This is a car wheel bearing's turning body, 200,000 a year. Heights count from its outboard end. The wheel's bore is 58 mm, chamfered 1.5 mm; it seats at 13 on four M12 x 1.25 bolts on a 98 mm circle. Two opposite M8 drum screws share that circle, midway between bolts, within 130 mm diameter. A 53 mm dust cap enters the outboard end. Inside, 10.5 mm balls run on a 52 mm circle at 29 and 45, back to back with 35° contact. Rubber seals need 0.15 mm squeeze a side: one 52.8 mm across from 17 to 21.8, one 68.3 mm across from 51 to 55.8. A steel ring of 72.9 mm bore grips the inboard end by 0.05 mm a side, from 49.6 to a stop at 56.2. Corners bring 4 kN upward at 13 and 2.5 kN inward at 290 mm radius.

Raceways, flange and seats have to stay true to each other, so they are one C45 forging, with the raceways induction hardened and ground.

The grooves have a radius of 5.565 mm, 0.53 of the ball. The rib between them has a 55.8 mm bore and reaches 67° round each groove from the radial, well past the 35° contact line. The inboard groove runs out into a plain 62.6 mm bore, so its balls enter from that end. The outboard groove is an undercut, because the wheel's bore keeps the pilot to 57.96 mm.

The flange is 117 mm across and 10 mm thick, which leaves 3.5 mm of steel outside the M12 threads. Behind it the barrel stays as forged, with 3° of draft and a 6 mm root fillet. The end seats are ground to 68 mm inside and 73 mm outside, with 2.5 mm of steel between them. A 1 mm chamfer leads the steel ring on.

The model, in FreeCAD:

```python
"""Hub."""

import FreeCAD as App
import Part
from FreeCAD import Vector
from math import cos, radians, sin, sqrt, tan

PILOT_R, PILOT_H = 57.96 / 2, 13  # spigot for a wheel with a 58 centre bore
FLANGE_R, FLANGE_T, RIM_EDGE = 58.5, 10, 0.3
RIM_CHAMFER, PILOT_FILLET = 1.5, 1  # on the wheel's side
BACK_Z = PILOT_H + FLANGE_T
BARREL_R, BARREL_Z = 38, 49  # where the forged barrel ends
DRAFT, ROOT_FILLET = 3, 6
ENCODER_SEAT_R, HUB_H = 36.5, 56.2  # plain ground seat and end face
EDGE, SEAT_FILLET = 0.5, 0.6  # chamfers and inside corners of the seats
BOLT_CIRCLE_R, BOLTS, BOLT_D = 49, 4, 12  # for M12 x 1.25 wheel bolts on 4 x 98
PINS, PIN_D = 2, 8  # for the M8 pins that locate the brake drum
TAPPED = [(BOLTS, 180 / BOLTS, BOLT_D), (PINS, 0, PIN_D)]  # count, first angle, thread
SINK = 0.3  # countersinks, beyond the thread
BALL_D = 10.5
PITCH_R = 26
CONTACT = 35
JOINT_Z, ROW = 37, 8  # where the inner rings meet; from there to each row
OUTER_GROOVE = 0.53 * BALL_D


def groove_centre(offset):
    """A point on the contact line, outward from the ball's centre; heights count from the joint."""
    return PITCH_R + offset * cos(radians(CONTACT)), ROW - offset * sin(radians(CONTACT))


OUTER_R, OUTER_Z = groove_centre(BALL_D / 2 - OUTER_GROOVE)
RIB_R = 27.9  # shoulder between the rows, high enough for the balls' track in a corner
CAP_BORE_R, CAP_BORE_H, OUT_LEAD = 26.5, 15.5, 1.5  # takes a 53 dust cap; lead-in for the seal
IN_SEAT_R, IN_SEAT_Z, BALL_LEAD = 34, 51, 0.3  # the seal's seat, and the chamfer that leads the ball set in
OUT_SEAT_R = 26.25
RELIEF = 45  # slope from the outboard raceway to that seat


def barrel_r(z):
    return BARREL_R + (BARREL_Z - z) * tan(radians(DRAFT))


def outer_raceway():
    """The hub's raceways as (radius, height from the joint): at the rib, at the bottom, and where the relief begins."""
    radius = OUTER_GROOVE
    return ((RIB_R, OUTER_Z - sqrt(radius**2 - (RIB_R - OUTER_R) ** 2)), (OUTER_R + radius, OUTER_Z),
            (OUTER_R + radius * cos(radians(RELIEF)), OUTER_Z + radius * sin(radians(RELIEF))))


def corners(shape, *points):
    """Picks the circular edges that pass through the given (radius, height) points."""
    return [e for e in shape.Edges if isinstance(e.Curve, Part.Circle) and any(
        abs(e.Curve.Radius - r) < 1e-3 and abs(e.Curve.Center.z - z) < 1e-3 for r, z in points)]


def revolve(wire):
    return Part.Face(wire).revolve(Vector(0, 0, 0), Vector(0, 0, 1), 360)


def make_hub_body():
    """The hub before it is drilled."""
    (_, rib), (bottom_r, bottom), (relief_r, relief) = outer_raceway()
    throat_z, root = JOINT_Z - relief - (relief_r - OUT_SEAT_R) / tan(radians(RELIEF)), (barrel_r(BACK_Z), BACK_Z)
    points = [(relief_r, JOINT_Z - relief), (OUT_SEAT_R, throat_z), (OUT_SEAT_R, CAP_BORE_H + OUT_LEAD),
              (CAP_BORE_R, CAP_BORE_H), (CAP_BORE_R, 0), (PILOT_R, 0), (PILOT_R, PILOT_H),
              (FLANGE_R, PILOT_H), (FLANGE_R, BACK_Z), root, (BARREL_R, BARREL_Z), (ENCODER_SEAT_R, BARREL_Z),
              (ENCODER_SEAT_R, HUB_H), (IN_SEAT_R, HUB_H), (IN_SEAT_R, IN_SEAT_Z), (bottom_r, IN_SEAT_Z),
              (bottom_r, JOINT_Z + bottom)]
    outline = Part.makePolygon([Vector(r, 0, z) for r, z in points])
    rib_in, rib_out = Vector(RIB_R, 0, JOINT_Z + rib), Vector(RIB_R, 0, JOINT_Z - rib)
    in_race = Part.Arc(Vector(bottom_r, 0, JOINT_Z + bottom),
                       Vector(relief_r, 0, JOINT_Z + 2 * bottom - relief), rib_in)
    out_race = Part.Arc(rib_out, Vector(bottom_r, 0, JOINT_Z - bottom), Vector(relief_r, 0, JOINT_Z - relief))
    body = revolve(Part.Wire(outline.Edges + [
        in_race.toShape(), Part.LineSegment(rib_in, rib_out).toShape(), out_race.toShape()]))

    body = body.makeFillet(ROOT_FILLET, corners(body, root))
    body = body.makeFillet(PILOT_FILLET, corners(body, (PILOT_R, PILOT_H)))
    body = body.makeFillet(SEAT_FILLET, corners(body, (IN_SEAT_R, IN_SEAT_Z), (ENCODER_SEAT_R, BARREL_Z)))
    body = body.makeChamfer(EDGE, corners(body, (CAP_BORE_R, 0), (PILOT_R, 0), (IN_SEAT_R, HUB_H)))
    body = body.makeChamfer(BALL_LEAD, corners(body, (bottom_r, IN_SEAT_Z)))
    body = body.makeChamfer(RIM_CHAMFER, corners(body, (FLANGE_R, PILOT_H)))
    body = body.makeChamfer(RIM_EDGE, corners(body, (FLANGE_R, BACK_Z)))
    return body.makeChamfer(2 * EDGE, corners(body, (ENCODER_SEAT_R, HUB_H)))


def make_drill(d):
    """A tapped hole with a countersink on each side of the flange."""
    sink_r = d / 2 + SINK + 2
    points = [(0, PILOT_H - 2), (sink_r, PILOT_H - 2), (d / 2, PILOT_H + SINK), (d / 2, BACK_Z - SINK),
              (sink_r, BACK_Z + 2), (d / 2, BACK_Z + 2), (d / 2, HUB_H), (0, HUB_H), (0, PILOT_H - 2)]
    return revolve(Part.makePolygon([Vector(r, 0, z) for r, z in points]))


hub = make_hub_body()
for count, angle, d in TAPPED:
    drill = make_drill(d).translated(Vector(BOLT_CIRCLE_R, 0, 0))
    for i in range(count):
        hub = hub.cut(drill.rotated(Vector(0, 0, 0), Vector(0, 0, 1), angle + i * 360 / count))

result = hub
Part.show(result)
```
